Background: a drone's camera turns about three axes, each with the same small direct-drive motor. This part is the motor's turning shell. Datum: the motor's fixed face, z = 0, on the axis.

- It carries a magnet ring 26 mm across, from z = 5.8 to 10.8. The windings inside reach z = 11.5.
- The fixed flange, 28 mm across, ends at z = 4.5. Spray should find only a narrow gap there.
- A hollow steel spindle, 6.03 mm at its seat, is pressed in from above; its 9 mm head bears on the outside. A shim on the bearing ends at z = 12.5 and bears on the inside.
- The driven piece is held by three M2 screws at 8 mm radius, 120° apart.
- A surrounding wall has a 29.2 mm bore.
- Peak torque 0.035 N m; it may carry 200 g, centred 15 mm off the axis, in a 3 g landing.
- 450 a year.

Magnets and spindle must run true to each other, so both seats should be cut in one chucking. That makes this a turned part, in 6061-T6, which is light and does not disturb the magnets.

The outside is 28 mm, flush with the fixed flange and 0.6 mm clear of the surrounding wall. The rim starts at z = 5.1, which leaves a 0.6 mm gap against spray. The magnet ring is bonded in a 26.06 mm bore and seats on a shoulder at z = 10.8. 

The roof runs from z = 12.5 to 15.5. Its underside meets the shim and clears the windings by 1 mm. Its 3 mm give the spindle a square press in the 6 mm bore and the M2 screws seven turns of thread. A landing pulls the worst screw with only 6 / 3 + 0.09 / (1.5 x 0.008) = 9.5 N.

The part in CadQuery (millimetres):

```python
"""Drive cup."""

import math
import cadquery as cq


def sin(angle):
    return math.sin(math.radians(angle))


def cos(angle):
    return math.cos(math.radians(angle))


def polar(radius, *angles):
    return [(radius * cos(a), radius * sin(a)) for a in angles]


DRIVE_D, DRIVE_H, DRIVE_FLANGE, DRIVE_ROOF = 28, 15.5, 4.5, 12.5
DRIVE_SHAFT = 6
DRIVE_RING_D = 26
DRIVE_RING_Z = 5.8
DRIVE_RING_H = 5
DRIVE_OUTPUT = polar(8, 90, 210, 330)
CUP_BOTTOM = DRIVE_FLANGE + 0.6
DRIVE_CUP = [(DRIVE_RING_D / 2 + 0.03, CUP_BOTTOM), (DRIVE_D / 2, CUP_BOTTOM), (DRIVE_D / 2, DRIVE_H - 0.5), (DRIVE_D / 2 - 0.5, DRIVE_H), (DRIVE_SHAFT / 2, DRIVE_H),
             (DRIVE_SHAFT / 2, DRIVE_ROOF), (12, DRIVE_ROOF), (12, DRIVE_RING_Z + DRIVE_RING_H), (DRIVE_RING_D / 2 + 0.03, DRIVE_RING_Z + DRIVE_RING_H)]


def posts(d, z0, z1, places=((0, 0),)):
    """Round bosses, or holes when cut, from z0 to z1."""
    return cq.Workplane("XY", origin=(0, 0, min(z0, z1))).pushPoints(places).circle(d / 2).extrude(abs(z1 - z0))


cup = (
    cq.Workplane("XZ")
    .polyline(DRIVE_CUP)
    .close()
    .revolve(360, (0, 0, 0), (0, 1, 0))
    .cut(posts(2, DRIVE_ROOF, DRIVE_H, DRIVE_OUTPUT))
)

result = cup
```
